Requirements for the mount of a door's gear motor, which drives a parallel shaft by a short toothed belt. Datum: shelf surface, under the motor's axis, in the plane of its mounting face; x along the motor's shaft, z up.

- Motor: 0.42 kg, axis at z = 31.5, body toward -x. M4 threads at y = ±15, z = 18.5 and 66.5; boss 13 in diameter.
- Driven shaft: 8 in diameter, at y = 35.4, z = 15, with a pulley 26 across its flanges at x = 11 to 24.
- The belt runs 17 from the mounting face. It must be tightened by moving the motor at least 2 mm each way.
- Shelf: M4 threads at x = 33, y = ±13.
- Worst belt pull: 212 N, when someone forces the shut door.
- Dry interior; 3,000 needed each year.

An angle is enough: one leg for the motor's face and a foot on the shelf. It is laser-cut from 2 mm mild steel, bent once and zinc plated.

The foot runs under the motor's own pulley, on the side away from the motor's body, so the screws stay in reach. The belt pulls parallel to the upright leg, 17 from it, and twists it with only 212 × 17 / (50 × 2² / 3) = 54 MPa. It also pulls 30.5 above the middle of the foot, and twists the foot harder between the bend and the screws: up to 212 × 30.5 / (50 × 2² / 3) = 97 MPa. Mild steel yields in shear at about 135 MPa, so the 2 mm sheet holds.

For tightening, the foot has two slots along y that give over 2.5 each way. Friction holds the setting: two M4 screws at about 3 kN each, with a friction of 0.15, hold 900 N against the belt's 212.

The 50 width ends at y = 25. That leaves 6 to the driven shaft, and over 3 with the bracket pushed fully toward it. The foot is low enough to pass under the edge of that shaft's pulley. A 14 mm hole clears the motor's boss.

CAD program (build123d, mm):

```python
"""Motor bracket. It slides on its slots to tighten the short belt."""

import math
from build123d import *

CLEAR = {3: 3.4, 4: 4.5, 5: 5.5, 6: 6.6}


def tan(degrees):
    return math.tan(math.radians(degrees))


def polar(r, degrees, centre=(0, 0)):
    return centre[0] + r * math.cos(math.radians(degrees)), centre[1] + r * math.sin(math.radians(degrees))


def pattern(dx, dy, centre=(0, 0)):
    """Two or four points, dx and dy to each side of a centre."""
    return [(centre[0] + x, centre[1] + y) for y in sorted({-dy, dy}) for x in sorted({-dx, dx})]


def at(point, up=(0, 0, 1), x=None):
    """The place at a point whose z axis is up."""
    return Location(Plane(point, x_dir=x or ((0, 1, 0) if abs(up[0]) > 0.9 else (1, 0, 0)), z_dir=up))


def above(points, z):
    return [Pos(x, y, z) for x, y in points]


PLATE = 3
SHEET = 2
SHELF_Z = 296
SHELF_TOP = SHELF_Z + PLATE
BELT_PITCH = 3
PULLEY_TEETH = 24
LIFT_BELT_L = 816
MOTOR_BELT_L = 150
LIFT_SPAN, MOTOR_SPAN = [(length - PULLEY_TEETH * BELT_PITCH) / 2 for length in (LIFT_BELT_L, MOTOR_BELT_L)]
SHAFT_Y = -32
SHAFT_HEIGHT = 15
SHAFT_Z = SHELF_TOP + SHAFT_HEIGHT
MOTOR_X, MOTOR_RISE = 72, 25
MOTOR_Y, MOTOR_Z = polar(MOTOR_SPAN, 180 - MOTOR_RISE, (SHAFT_Y, SHAFT_Z))
MOTOR = at((MOTOR_X, MOTOR_Y, MOTOR_Z), (1, 0, 0), (0, 0, -1))
MOTOR_HOLES = pattern(24, 15, (-11, 0))
MOTOR_FEET = pattern(0, 13, (MOTOR_X + 33, MOTOR_Y))


def turned(*points):
    """A round body about z from (radius, z) points."""
    with BuildPart() as body:
        with BuildSketch(Plane.XZ):
            Polygon(*points, align=None)
        revolve(axis=Axis.Z)
    return body.part


def cut(tool, places):
    """Takes a tool out of the open part at each place."""
    add([place * tool for place in places], mode=Mode.SUBTRACT)


def pin(d, length, draft=0):
    """A round pin from z = 0 down; with draft it grows as it goes."""
    return turned((0, 0), (0, -length), (d / 2 + length * tan(draft), -length), (d / 2, 0))


def bent(points, t):
    """The section of a sheet whose middle follows the points, with an inner radius of one thickness."""
    line = [Vector(*p) for p in points]
    normals = [Vector(0, 0, 1).cross(b - a).normalized() for a, b in zip(line, line[1:])]
    pairs = list(zip(normals[:1] + normals, normals + normals[-1:]))
    offsets = [(a + b) * (t / 2 / (1 + a.dot(b))) for a, b in pairs]
    with BuildSketch() as section:
        Polygon(*[p - o for p, o in zip(line, offsets)], *[p + o for p, o in zip(line, offsets)][::-1], align=None)
        for p, o, (a, b) in list(zip(line, offsets, pairs))[1:-1]:
            inward = o if a.cross(b).Z > 0 else -o
            fillet(section.vertices().sort_by_distance(p + inward)[0], t)
            fillet(section.vertices().sort_by_distance(p - inward)[0], 2 * t)
    return section.sketch


MOTOR_BRACKET = Pos(MOTOR_X, MOTOR_Y, SHELF_TOP)

face = MOTOR_BRACKET.inverse() * MOTOR
with BuildPart() as bracket:
    with BuildSketch(Plane.XZ.offset(-25)):
        add(bent([(SHEET / 2, 76), (SHEET / 2, SHEET / 2), (42, SHEET / 2)], SHEET))
    extrude(amount=50)
    cut(pin(CLEAR[4], SHEET), [face * place for place in above(MOTOR_HOLES, SHEET)])
    cut(pin(14, SHEET), [face * Pos(0, 0, SHEET)])
    with BuildSketch():
        with Locations(*[(x - MOTOR_X, y - MOTOR_Y) for x, y in MOTOR_FEET]):
            SlotCenterToCenter(5, CLEAR[4], rotation=90)
    extrude(amount=SHEET, mode=Mode.SUBTRACT)

result = bracket.part
```
